The panel closes a robot's trunk at the back and carries its electrics in front and a 3.3 kg battery behind. Datum: bottom edge, middle; positions are (sideways, up) in mm, seen from behind with plus to the left.

It reaches from the floor plate's underside to the roof's underside, 416 apart. All screws are M3:
- side plates' rear edges: ±97 at 80, 165, 225 and 397; the lower six also hold the battery shell's flange, 3 thick, on the panel's back
- power board's standoffs: ±70 at 125 and 225
- battery connector: -54 and 0 at 247; its 40 x 10 nose passes at (-27, 247)
- contactor: -67 and -23 at 315
- converter: (73, 287) and (17, 343)

The battery covers ±85 from 53 to 258, so no head may stand up there. Two cage plates, 2 thick, pass outside ±100 from 245 to 371. Leads go through at about 397 between -55 and 50, and at 270 between 30 and 48.

A running step makes the battery weigh 73 N, mostly on its own shelf. 20 a year.

Everything here is flat, so it's one sheet: 2 mm 5052, 204 x 416 mm, laser-cut, with the fine holes drilled in a jig.

The screws for standoffs, connector, contactor and converter come from behind and are countersunk, so the battery's side stays smooth. The screws along the edges have plain holes, because they lie outside the battery's ±85 mm.

At 204 mm the sheet covers the side plates' edges. Notches 2.5 mm deep, from 243 to 375 mm up, let the cage plates by.

The connector's nose gets an opening of 41 x 11 mm, half a millimetre clear all round. Beside it a window of 64 x 36 mm passes the lower leads, and one of 120 x 41 mm near the top passes the rest.

Two more windows only save weight: 156 x 84 mm low down, and 110 x 70 mm behind the power board. Together they take out about 110 g and leave wide strips along the screws.

The model, in build123d:

```python
"""Back panel. x points forward, y to the left and z up; the bottom edge lies at z = 245, its middle at y = 0, and the back face at x = -30."""

import math
from typing import NamedTuple
from build123d import *

CUT = Mode.SUBTRACT
UPWARD = (Align.CENTER, Align.CENTER, Align.MIN)
DOWNWARD = (Align.CENTER, Align.CENTER, Align.MAX)
CLEARANCE = {3: 3.4, 4: 4.5, 5: 5.5, 6: 6.6}
CAP, BUTTON, FLAT = "ISO4762", "ISO7380", "ISO10642"
HEADS = {
    CAP: {3: (5.5, 3), 4: (7, 4), 5: (8.5, 5), 6: (10, 6)},
    BUTTON: {3: (5.7, 1.65), 4: (7.6, 2.2), 5: (9.5, 2.75), 6: (10.5, 3.3)},
    FLAT: {3: (6.72, 1.86), 4: (8.96, 2.48), 5: (11.2, 3.1)},
}


class Bolts(NamedTuple):
    """A set of like screws. Each seat lies under a head, its z away from the shank; the thread begins at grip."""

    kind: str
    d: float
    length: float
    grip: float
    seats: tuple

    def at(self, place):
        return self._replace(seats=tuple(place * seat for seat in self.seats))

    def only(self, *numbers):
        return self._replace(seats=tuple(self.seats[k] for k in numbers))


def frame(origin, z, x=None):
    return Location(Plane(origin, x_dir=x or ((1, 0, 0) if z[0] == 0 else (0, 0, 1)), z_dir=z))


PX = (1, 0, 0)
NX = (-1, 0, 0)
NZ = (0, 0, -1)


def seats(way, *points):
    return tuple(frame(point, way) for point in points)


def both(*values):
    return [sign * value for value in values for sign in (-1, 1)]


FLOOR_Z, ROOF_TOP, FRAME_T, FRAME_HALF, FRAME_X = 245, 667, 6, 100, (-28, 80)
SIDE_Z = (FLOOR_Z + FRAME_T, ROOF_TOP - FRAME_T)
SIDE_Y, PANEL_T = FRAME_HALF - FRAME_T / 2, 2
PANEL_X = FRAME_X[0] - PANEL_T
SHELL_FLANGE = 3
SHELL_BOLTS = Bolts(BUTTON, 3, 12, PANEL_T + SHELL_FLANGE, seats(NX, *((PANEL_X - SHELL_FLANGE, y, z) for z in (325, 410, 470) for y in both(SIDE_Y))))
PANEL_BOLTS = Bolts(BUTTON, 3, 8, PANEL_T, seats(NX, *((PANEL_X, y, 642) for y in both(SIDE_Y))))
CAGE_Y, CAGE_FOOT = FRAME_HALF + PANEL_T, 490


class Unit(NamedTuple):
    """A bought box that screws hold from behind its wall; z stands out from the wall."""

    size: tuple
    at: Location
    wall: float
    holes: tuple

    @property
    def bolts(self):
        return Bolts(FLAT, 3, 2 * math.ceil(self.wall / 2 + 2), self.wall, seats(NZ, *((x, y, -self.wall) for x, y in self.holes)))


CONTACTOR = Unit((45, 60, 45), frame((FRAME_X[0], -45, 560), PX), PANEL_T, ((0, -22), (0, 22)))
DOCK, DOCK_NOSE = Unit((20, 64, 14), frame((FRAME_X[0], -27, 492), PX), PANEL_T, ((0, -27), (0, 27))), (10, 40, 12)  # the pack slides on to this nose
CONVERTER = Unit((74, 74, 32), frame((FRAME_X[0], 45, 560), PX), PANEL_T, ((-28, -28), (28, 28)))
POWER_HOLES = [(x, y) for x in both(50) for y in both(70)]
STANDOFF = 10
POWER_AT = frame((FRAME_X[0] + STANDOFF, 0, 420), PX)


def front(x):
    """Sketch in y and z at this x; it extrudes toward +x."""
    return Plane.YZ.offset(x)


def closed_face(runs):
    """A face from corners, each one point, two (a chamfer) or three (an arc), joined by straight lines."""
    edges = []
    for run, following in zip(runs, runs[1:] + runs[:1]):
        if len(run) > 1:
            edges.append(Edge.make_three_point_arc(*run) if len(run) == 3 else Edge.make_line(*run))
        if (following[0] - run[-1]).length > 1e-6:
            edges.append(Edge.make_line(run[-1], following[0]))
    face = Face(Wire(edges))
    return face if face.normal_at().Z > 0 else -face


def outline(*corners, mode=Mode.ADD, bevel=False):
    """A polygon of (u, v) or (u, v, radius); with bevel the third number is a chamfer."""
    points, runs = [Vector(*corner[:2]) for corner in corners], []
    for k, (point, corner) in enumerate(zip(points, corners)):
        size = corner[2] if len(corner) > 2 else 0
        back, on = (points[k - 1] - point).normalized(), (points[(k + 1) % len(points)] - point).normalized()
        half = math.radians(back.get_angle(on)) / 2
        if not size:
            runs.append([point])
        elif bevel:
            runs.append([point + back * size, point + on * size])
        else:
            leg = size / math.tan(half)
            runs.append([point + back * leg, point + (back + on).normalized() * (size / math.sin(half) - size), point + on * leg])
    add(closed_face(runs), mode=mode)


def window(u0, u1, v0, v1, radius=0, mode=Mode.ADD):
    outline((u0, v0, radius), (u1, v0, radius), (u1, v1, radius), (u0, v1, radius), mode=mode)


def post(places, diameter, z0, z1, mode=Mode.ADD):
    """A round boss, or with CUT a hole, from z0 to z1 along each place's z."""
    with Locations(*(place * Pos(0, 0, min(z0, z1)) for place in (places if isinstance(places, (list, tuple)) else [places]))):
        Cylinder(diameter / 2, abs(z1 - z0), align=UPWARD, mode=mode)


def clear(bolts, sink=0):
    """Clearance holes; a counterbore of depth sink over the seats, or the countersinks."""
    head, height = HEADS[bolts.kind][bolts.d]
    post(bolts.seats, CLEARANCE[bolts.d], 0, -bolts.grip, CUT)
    if sink:
        post(bolts.seats, math.ceil(head * 2 + 0.8) / 2, 0, sink, CUT)
    if bolts.kind == FLAT:
        with Locations(*bolts.seats):
            Cone(bolts.d / 2, head / 2, height, align=DOWNWARD, mode=CUT)


STANDOFF_BOLTS = Bolts(FLAT, 3, 6, PANEL_T, seats(NZ, *((x, y, -STANDOFF - PANEL_T) for x, y in POWER_HOLES)))

with BuildPart() as panel:
    with BuildSketch(front(PANEL_X)):
        window(-CAGE_Y, CAGE_Y, FLOOR_Z, SIDE_Z[1], 3)
        for y in both(CAGE_Y):  # the cage plates pass here
            window(y - PANEL_T - 0.5, y + PANEL_T + 0.5, CAGE_FOOT - 2, 620, 1, CUT)
        window(-60, 60, 612, 653, 8, CUT)  # computer's cables
        with Locations((DOCK.at.position.Y, DOCK.at.position.Z)):
            RectangleRounded(DOCK_NOSE[1] + 1, DOCK_NOSE[0] + 1, 3, mode=CUT)
        window(14, 78, 484, 520, 8, CUT)
        window(-78, 78, 268, 352, 10, CUT)
        window(-55, 55, 385, 455, 10, CUT)
    extrude(amount=PANEL_T)
    clear(SHELL_BOLTS)
    clear(PANEL_BOLTS)
    clear(STANDOFF_BOLTS.at(POWER_AT))
    for unit in (DOCK, CONTACTOR, CONVERTER):
        clear(unit.bolts.at(unit.at))

result = panel.part
```
